This piece carries the pole of a swinging screen arm beside a wet bench machine, where the pole brings 110 N down and a moment of up to 55 N m. From the pole's centre, with its 60 mm flange and four M5 screws on a 24.5 mm radius at 45° to the machine's front and sides, a 35 mm square column stands below, 11 mm left and 38 mm back, with two M6 threads 16 mm apart front to back; a machine bar level with the column's top has M6 threads 24.5 and 2.5 mm left, 117 mm back. A frame post's face stands 9 mm to the right, from 91 to 111 mm back, a removable clamp bar begins 130 mm back, and 25 pieces are needed a year.

Both supports are level, so a flat plate will do. The moment is greatest over the column: 55 + 110 × 0.038 = 59 N m. The post leaves a plate 40.5 mm wide there, and the screw heads take 13.4 mm of it. At 10 mm thick the stress is 59,000 ÷ (27.1 × 10² ÷ 6) = 131 MPa, against about 205 MPa yield for 304. Aluminium would need paint where buffer drips.

The outline is cut by laser. The holes are narrower than the plate is thick, so they are drilled. The front widens to a 64 mm round pad under the flange, blended to the straight edge with an 8 mm radius. The right edge clears the post by 0.5 mm, and the rear edge stays 2 mm short of the clamp bar.

The column's screws are countersunk, because the flange reaches over the front one. The pole's screws get threads in the plate itself.

CAD program (build123d, mm):

```python
"""Pole shelf.

The origin is the middle of the machine's cabinet front, on the bench; x runs right, y back and z up.
The pole's centre is at POLE_XY, and the plate's underside at BANK_Z.
"""

import math
from functools import cache
from build123d import *

UP = (0, 0, 1)
BOTH = (-1, 1)
CLEAR = {3: 3.4, 4: 4.5, 5: 5.5, 6: 6.6, 8: 9}
SUNK_HEAD = 2.24  # ISO 10642, times the thread
POST = 20
POST_X = 231
BAY_X = POST_X - POST / 2
BAR_W = 45
BANK_Z = 162
SIDE_X = BAY_X - BAR_W / 2
POLE_XY = (212, -443)
POLE_FLANGE = (60, 8)
POLE_SCREW_R = 24.5
SHELF_T, SHELF_PAD, SHELF_REAR, SHELF_SCREW = 10, 64, -315, (11, -326)
COLUMN_AT = (201, -405)
COLUMN_SCREWS = 16


def sunk(places, depth):
    return [place * Pos(0, 0, -depth) for place in places]


def within(frames, places):
    return [frame * place for frame in frames for place in places]


def polar(radius, angle):
    return radius * math.cos(math.radians(angle)), radius * math.sin(math.radians(angle))


SHELF_TOP = BANK_Z + SHELF_T
POLE_AT = Pos(*POLE_XY, SHELF_TOP)
POLE_HOLES = [Pos(*polar(POLE_SCREW_R, 45 + 90 * k), POLE_FLANGE[1]) for k in range(4)]
SHELF_SCREWS = [Pos(SIDE_X + side * SHELF_SCREW[0], SHELF_SCREW[1], SHELF_TOP) for side in BOTH]
COLUMN_TOP_SCREWS = [Pos(COLUMN_AT[0], COLUMN_AT[1] + side * COLUMN_SCREWS / 2, SHELF_TOP) for side in BOTH]


def drill(places, d, depth):
    with Locations(*places):
        Hole(d / 2, depth)


def countersink(places, d, depth):
    with Locations(*places):
        CounterSinkHole(CLEAR[d] / 2, SUNK_HEAD * d / 2, depth, 90)


@cache
def make_pole_shelf():
    left, right, y = POLE_XY[0] - SHELF_PAD / 2, BAY_X - 0.5, POLE_XY[1]
    with BuildPart() as shelf:
        with BuildSketch(Plane.XY.offset(BANK_Z)) as outline:
            Polygon((left, SHELF_REAR), (left, y), (right, y), (right, SHELF_REAR), align=None)
            with Locations(POLE_XY):
                Circle(SHELF_PAD / 2)
            fillet([v for v in outline.vertices() if y + 1 < v.Y < SHELF_REAR and v.X > POLE_XY[0]], 8)
        extrude(amount=SHELF_T, dir=UP)
        drill(SHELF_SCREWS, CLEAR[6], SHELF_T)
        countersink(COLUMN_TOP_SCREWS, 6, SHELF_T)
        drill(sunk(within([POLE_AT], POLE_HOLES), POLE_FLANGE[1]), 5, SHELF_T)
    return shelf.part


result = make_pole_shelf()
```
